Below a robot's carriage, a drive pinion sits on a keyed 55 mm shaft, and this piece clamps it up against the shaft's shoulder. The datum is the pinion's lower face: a hub of 76 mm diameter with a 55 mm bore, a 1 mm chamfer and a keyway 4.3 mm deep. The shaft ends 1 mm inside that face and has an M20 thread 42 mm deep. The slanted teeth push the pinion up and down with up to 4.7 kN. Bolt heads of the walkway pass 24 mm below the datum while the shaft turns at 270 rpm. Needed: 300 a year.

Height decides this one. An M20 cap head is 20 mm tall and would leave 4 mm for a washer, so I sink a countersunk M20 screw flush into a thick disc.

The disc is 20 mm thick, which leaves 4 mm over the bolt heads. The 90 degree sink, 40.4 mm wide, takes about 9 mm of that and leaves some 11 mm of straight 22 mm hole above it.

At 70 mm diameter it bears on the hub outside the chamfered bore, on about 1,240 mm². With the screw tightened to 96 kN that is 77 MPa, easy for C45, and the clamping force is twenty times the teeth's push. Since the shaft ends 1 mm short, the disc presses on the pinion and not on the shaft.

It is turned from bar, with a 1 mm chamfer at the lower edge, and blackened.

CAD program (build123d, mm):

```python
"""Pinion retainer. The origin is in the middle of the disc's lower face, where the screw head sinks in; the pinion's lower face, the brief's datum, is at z = 20."""

from build123d import *

CLEAR = {4: 4.5, 5: 5.5, 6: 6.6, 8: 9, 10: 11, 12: 13.5, 16: 17.5, 20: 22}  # ISO 273 medium
PINION_EDGE = 1
RETAINER_D = 70
RETAINER_T = 20
RETAINER_SINK_D = 40.4
LOW = (Align.CENTER, Align.CENTER, Align.MIN)

with BuildPart() as washer:
    Cylinder(RETAINER_D / 2, RETAINER_T, align=LOW)
    chamfer(washer.edges().group_by(Axis.Z)[0], PINION_EDGE)
    with Locations(Plane((0, 0, 0), z_dir=(0, 0, -1))):
        CounterSinkHole(CLEAR[20] / 2, RETAINER_SINK_D / 2, RETAINER_T, counter_sink_angle=90)

result = washer.part
```
